Wanted: the pinion for a small servo motor, 20,000 a year.

The motor's shaft is 1.5 mm, knurled, and stands 3.3 mm out of the front face, which is the datum. The wheel to be driven lies 1.9 to 2.9 mm above that face, at 8.1 mm centres: module 0.3, 45 teeth, shift −0.45, 20° pressure angle, hardened steel. The ratio is 5:1. The pinion runs in a moulded chamber, 4.2 mm across at the front face and narrowing from there with 1° of draft a side.

Stall torque is 25 mN m for half a second at a time; free speed is 20,000 rpm, in light grease. It must stay on the shaft for life with no key or screw, and fitting it must not need heat, as the motor is already assembled.

Nine teeth at module 0.3 give the 5:1. With a +0.45 shift the outside is 3.5 mm, which clears the chamber by 0.30 mm at the shaft's end, where the draft leaves 4.08 mm.

The root circle is only 2.2 mm and the bore 1.45 mm, so the wall between the teeth is under 0.4 mm. Pressing that over a 1.5 mm knurl stretches it by up to 3.4%. Hardened steel would crack; brass gives way and lets the knurl bite. Brass rod also turns and hobs quickly.

At stall the tooth force is 25 / 1.35 = 18.5 N. On the wheel's 1 mm face that is 62 MPa before a form factor of about 4, so roughly 250 MPa. Drawn brass takes that for short stalls, without much in hand.

The pinion is 2 mm long, ending flush with the shaft. It overlaps the wheel on both sides and gives the press more length.

CAD program (CadQuery, mm):

```python
"""Motor pinion. Origin: the middle of its end toward the motor, 1.3 mm above the motor's front face; +z points away from the motor."""

import math
import cadquery as cq


class Gear:
    def __init__(self, module, teeth, shift, backlash, addendum):
        self.module = module
        self.teeth = teeth
        self.shift = shift
        self.backlash = backlash
        self.addendum = addendum

    @property
    def pitch_r(self):
        return self.module * self.teeth / 2

    @property
    def tip_r(self):
        return self.pitch_r + self.module * (self.addendum + self.shift)

    @property
    def root_r(self):
        return self.pitch_r - self.module * (1.25 - self.shift)


PRESSURE_ANGLE, SHIFT, PINION_ADDENDUM = 20, 0.45, 0.85  # the pinion keeps a tip land of 0.35 x module; the contact ratio is 1.33
FINE = 0.3
MOTOR_PINION = Gear(FINE, 9, SHIFT, 0.06 / 2, PINION_ADDENDUM)  # thinned by half the mesh's backlash
MOTOR_PINION_L = 2
MOTOR_PINION_BORE = 1.45


def polar(r, degrees):
    return r * math.cos(math.radians(degrees)), r * math.sin(math.radians(degrees))


def half_tooth(gear, r):
    """Half the angle of an involute tooth at radius r."""
    alpha = math.radians(PRESSURE_ANGLE)
    roll = math.acos(min(1, gear.pitch_r * math.cos(alpha) / r))
    thickness = gear.module * (math.pi / 2 + 2 * gear.shift * math.tan(alpha)) - gear.backlash
    return math.degrees(thickness / (2 * gear.pitch_r) + math.tan(alpha) - alpha - math.tan(roll) + roll)


def teeth(gear):
    """The outline of a spur gear, with a tooth on +x and rounded roots."""
    base, pitch = gear.pitch_r * math.cos(math.radians(PRESSURE_ANGLE)), 360 / gear.teeth
    flank = [(r, half_tooth(gear, r)) for r in (base, (base + gear.tip_r) / 2, gear.tip_r)]
    outline = cq.Workplane("XY").moveTo(*polar(base, -flank[0][1]))
    for a in (k * pitch for k in range(gear.teeth)):
        rising = [polar(r, a - half) for r, half in flank]
        falling = [polar(r, a + half) for r, half in flank]
        outline = (
            outline.threePointArc(rising[1], rising[2])
            .lineTo(*falling[2])
            .threePointArc(falling[1], falling[0])
            .threePointArc(polar(gear.root_r, a + pitch / 2), polar(base, a + pitch - flank[0][1]))
        )
    return outline.close()


result = (
    teeth(MOTOR_PINION)
    .extrude(MOTOR_PINION_L)
    .faces(">Z")
    .workplane(origin=(0, 0, MOTOR_PINION_L))
    .hole(MOTOR_PINION_BORE)
)
```
